A folding drone arm is held open by a hook that must catch by itself, stay shut under load and open by thumb.

Datum: the hook's pivot; x toward the arm's axis, y outward along the arm, mm.
1. Pivot: 6 mm shoulder screw between cheeks 8.4 apart.
2. Catch: a 6 mm cross pin on the moving half, at (0, 24) when the arm is open for flight. It arrives from beyond, moving toward the pivot.
3. The fixed half has a flat at x = 9.8 for a stop.
4. A 6 mm coil spring at y = −20 pushes toward −x; its far end sits at x = −6.
5. A 5 mm safety pin crosses at (0, −12) and must go in only when the hook is home.
6. Worst pull on the catch: 3.2 kN.
7. Opening: up to 18°. Rain, grit, chemicals.

Make 6,000 a year.

The pull runs from pivot to catch, but the hook's neck must pass beside the pin, 9 mm off that line. An 8 × 9 mm neck sees 3,200 × 9 / 108 = 267 MPa of bending plus 44 MPa of tension. Hardened 420 stainless carries several times that and resists wear and rust.

The catching face is an arc centred 0.5 mm to one side of the pivot, so the pull draws the hook shut until its heel meets the flat. The nose is a ramp that the arriving pin pushes aside.

The tail reaches about 50 mm behind the pivot for the thumb, with a shallow pocket for the spring. Its inner face clears the safety pin by 0.3 mm when home; with the hook open, it covers the pin's hole.

The outline is laser-cut from plate. The arc, which sets the play, is milled before hardening, and the pivot is drilled.

The model, in OpenSCAD:

```openscad
// Latch.

$fn = 96;

HINGE_X = 35;
MILLED_X = 25.2;
LATCH_Z = 12;
LATCH_PIN = 6;
LATCH_T = 8;
SPRING_Z = -32;
SPRING_SEATS = [22, 41];
SPRING_BORE = 6.4;
CAM_OFFSET = -0.5;
CAM_PLAY = 0.06;
CAM_TIP = 5;
CAM_THROAT = -4.5;
CAM_FILLET = 2.8;
TAIL_UNDER = 2.8;

eps = 0.01;

function unit(v) = v / norm(v);

// The points of an arc of radius r that rounds the corner p between its neighbours.
function arc(before, p, after, r, steps = 24) =
    let (
        a = unit(before - p),
        b = unit(after - p),
        half = acos(a * b) / 2,
        centre = p + unit(a + b) * r / sin(half),
        start = p + a * r / tan(half) - centre,
        from = atan2(start.y, start.x),
        sweep = sign(cross(p - before, after - p)) * (180 - 2 * half)
    )
    [for (i = [0 : steps]) centre + r * [cos(from + sweep * i / steps), sin(from + sweep * i / steps)]];

// [x, y] corners stay sharp, [x, y, r] corners are rounded.
function rounded(corners) =
    let (n = len(corners), points = [for (c = corners) [c.x, c.y]])
    [for (i = [0 : n - 1])
        each len(corners[i]) == 3
            ? arc(points[(i + n - 1) % n], points[i], points[(i + 1) % n], corners[i][2])
            : [points[i]]];

function cam_radius() = norm([2 * LATCH_Z, CAM_OFFSET]) + LATCH_PIN / 2 + CAM_PLAY;

module throat() {
    offset(r = CAM_FILLET) offset(delta = -CAM_FILLET)
        intersection() {
            translate([CAM_OFFSET, 0]) circle(cam_radius(), $fn = 360);
            translate([CAM_THROAT, 18]) square([8 - CAM_THROAT, 12]);
        }
}

// Origin on the pivot, Y along the arm, X toward it. The nose's ramp rides over the catch pin as the arm is spread.
// The hook's face lies 0.5 past centre, so the arm's pull draws it shut onto its heel, which rests on the root whether the arm is spread or folded.
// The safety pin goes in under the tail only when the hook is home.
module latch_blank() {
    reach = 2 * LATCH_Z;
    back = CAM_THROAT - 9;
    heel = HINGE_X - MILLED_X;

    linear_extrude(LATCH_T, center = true) {
        difference() {
            polygon(rounded([
                [-18.5, -48, 3], [-12.5, -52, 3], [1.8, -30], [1.8, -27],
                [-TAIL_UNDER, -25], [-TAIL_UNDER, -4], [4, -4],
                [heel, 7.5], [heel, 10.5], [2, 10.5],
                [CAM_THROAT, 17], [CAM_THROAT, 21], [CAM_TIP, 21], [CAM_TIP, reach + 5],
                [-5, reach + 17, 3], [back, reach + 8, 3], [back, 12, 3],
                [-9.5, -4, 3], [-9.5, -28, 3]
            ]));
            throat();
        }
        circle(7.5);
    }
}

module latch_holes() {
    cylinder(d = LATCH_PIN + 0.1, h = LATCH_T + 2, center = true);

    translate([-TAIL_UNDER, SPRING_Z + LATCH_Z, 0])
        rotate([0, -90, 0])
            translate([0, 0, -eps])
                cylinder(d = SPRING_BORE, h = SPRING_SEATS[1] - HINGE_X - TAIL_UNDER + eps);
}

difference() {
    latch_blank();
    latch_holes();
}
```
